The driven wheels of an indoor parcel robot need a tread that grips smooth, dusty floor panels. The wheel's centre runs 53 mm above the floor. Its aluminium rim is 90 mm in diameter and 36.5 mm wide, and starts at a 93 mm shoulder on the inner side. On the outer side follows a screwed cover, 89.5 mm in diameter and 4 mm thick, which must come off without disturbing the tread.

Each wheel carries about 82 N and drives with 2 N m, or 5 N m at peak, in both directions. It crosses floor joints that step by 3 mm. With two on each robot, 400 are needed a year.

Natural rubber grips smooth floors well and bonds to aluminium. A plain ring pressed in a two-part mould is a simple tool for 400 a year.

The axle height sets the outside at 106 mm, so the rubber is 8 mm thick, enough to soften a 3 mm joint.

The ring is 39.5 mm wide. It starts against the rim's shoulder, covers the whole rim and runs 3 mm over the cover, stopping 1 mm short of its face. The bore stays a straight 90 mm, so the 89.5 mm cover slides out from under it.

The bond has plenty in hand: 5 N m at a radius of 45 mm is 111 N on about 10,300 mm², or 0.01 MPa. Both shoulders are rounded to 3 mm, so that they do not catch on joints when the robot turns on the spot. The tread has no pattern.

The part in FreeCAD (millimetres):

```python
"""Tyre. z runs outward along the axle; the rim's shoulder, where the ring starts, is at z = 12."""

import FreeCAD as App
import Part
from FreeCAD import Vector

WHEEL_R = 53
TYRE_Z, TYRE_SHOULDER, RIM_D = (12, 51.5), 3, 90

base = Vector(0, 0, TYRE_Z[0])
width = TYRE_Z[1] - TYRE_Z[0]

tyre = Part.makeCylinder(WHEEL_R, width, base)
shoulders = [e for e in tyre.Edges if isinstance(e.Curve, Part.Circle)]
tyre = tyre.makeFillet(TYRE_SHOULDER, shoulders)

result = tyre.cut(Part.makeCylinder(RIM_D / 2, width, base))
Part.show(result)
```
